Subject: axle for a track roller, 400 a year (two per machine).

The roller runs against a column and takes up to 16 kN radially. It has a bore of 25 mm, is 25 mm wide, and must stand at least 2 mm clear of the plate below. That plate is 15.88 mm thick and has a reamed Ø22 mm hole for the axle.

The plate belongs to a welded arm, so the distance to the column varies by about a millimetre each way. The fitter must be able to take that up on site, from above or below, and then lock it. The roller has to come off for replacement. Dust and damp are normal.

Turning the axle itself can set the roller, if its foot is off centre. The foot is Ø21.95 × 15 mm and stands 1.5 mm beside the roller's seat, which gives 1.5 mm each way. Two Ø4 mm holes in the top take a pin spanner. An M12 thread in the foot takes a bolt that locks it; as the foot is shorter than the plate is thick, the bolt clamps the collar down.

The collar is Ø36 × 3 mm and keeps the roller off the plate. The seat is Ø24.98 mm, so the roller slides on by hand, and a groove takes a circlip over it.

The foot is weakest, as the thread hollows it: 16 kN × 15.5 mm = 248 N·m, or 262 MPa if the collar helped nothing. C45 bears that. It is turned from bar, the foot in off-centre soft jaws; the seat is ground and the pin zinc plated.

The part in build123d (millimetres):

```python
"""Roller pin."""

from math import hypot, radians, tan
from build123d import *

PIN_PLAY = 0.05  # off the foot, which turns in its reamed hole
SHAFT_PLAY = 0.02  # off each seat that slides into its bearing: g6
METRIC = {4: (0.7, 3.3, 4.5), 5: (0.8, 4.2, 5.5), 6: (1, 5, 6.6), 8: (1.25, 6.8, 9), 10: (1.5, 8.5, 11), 12: (1.75, 10.2, 13.5)}  # pitch, tap drill, clearance hole
CIRCLIP = {10: (1, 9.6, 1.1, 3.3), 15: (1, 14.3, 1.1, 3.6), 16: (1, 15.2, 1.1, 3.7), 25: (1.2, 23.9, 1.3, 4.4), 30: (1.5, 28.6, 1.6, 5)}  # DIN 471: thickness, groove, its width, lug
ROLLER_W = 25
ROLLER_BORE = 25
ROLLER_COLLAR, ROLLER_COLLAR_H = 36, 3
ECCENTRIC, ROLLER_FOOT, ROLLER_FOOT_L, ROLLER_TAP, ROLLER_DRILLED = 1.5, 22, 15, 21, 25  # the pin's foot is off centre: turning it sets the roller on its track
ROLLER_PINS, ROLLER_PIN_HOLE, ROLLER_PIN_DEPTH = 14, 4, 5  # for a pin spanner
PIN_FLOAT = 0.2
PIN_END = 3
UP = (Align.CENTER, Align.CENTER, Align.MIN)
DOWN = (Align.CENTER, Align.CENTER, Align.MAX)


def rims(body, d, z=None):
    """The round edges of that diameter about the z axis, at one height or at all."""
    edges = body.edges().filter_by(GeomType.CIRCLE).filter_by(lambda e: abs(2 * e.radius - d) < 0.01 and hypot(e.arc_center.X, e.arc_center.Y) < 0.01)
    return edges if z is None else edges.filter_by(lambda e: abs(e.arc_center.Z - z) < 0.01)


def drilled(d, depth):
    """A blind hole down from each current location, with the drill's point."""
    with BuildPart(mode=Mode.PRIVATE) as tool:
        Cylinder(d / 2, depth, align=DOWN)
        with Locations((0, 0, -depth)):
            Cone(0, d / 2, d / 2 / tan(radians(59)), align=DOWN)
    add(tool.part, mode=Mode.SUBTRACT)


def tapped(d, depth, drill, drill_depth):
    Cylinder(d / 2, depth, align=DOWN, mode=Mode.SUBTRACT)
    drilled(drill, drill_depth)


def circlip_end(pin, d, shank, grip):
    """The groove for a DIN 471 circlip behind a grip, and the lead-in past it."""
    _, floor, width, _ = CIRCLIP[d]
    chamfer(rims(pin, shank, grip + PIN_FLOAT + width + PIN_END), 1)
    with BuildSketch(Plane.XY.offset(grip + PIN_FLOAT)) as groove:
        Circle(d)
        Circle(floor / 2, mode=Mode.SUBTRACT)
    extrude(groove.sketch, width, mode=Mode.SUBTRACT)


def pin_length(d, grip):
    return grip + PIN_FLOAT + CIRCLIP[d][2] + PIN_END


grip, foot, shank = ROLLER_COLLAR_H + ROLLER_W, ROLLER_FOOT - PIN_PLAY, ROLLER_BORE - SHAFT_PLAY
with BuildPart() as pin:
    with Locations((ECCENTRIC, 0, 0)):
        Cylinder(foot / 2, ROLLER_FOOT_L, align=DOWN)
    chamfer(pin.edges().sort_by(Axis.Z)[0], 1)
    Cylinder(ROLLER_COLLAR / 2, ROLLER_COLLAR_H, align=UP)
    Cylinder(shank / 2, pin_length(ROLLER_BORE, grip), align=UP)
    circlip_end(pin, ROLLER_BORE, shank, grip)
    with Locations(Pos(ECCENTRIC, 0, -ROLLER_FOOT_L) * Rot(180, 0, 0)):
        tapped(12, ROLLER_TAP, METRIC[12][1], ROLLER_DRILLED)
    with Locations((0, 0, pin_length(ROLLER_BORE, grip))), PolarLocations(ROLLER_PINS / 2, 2, 90):
        drilled(ROLLER_PIN_HOLE, ROLLER_PIN_DEPTH)

result = pin.part
```
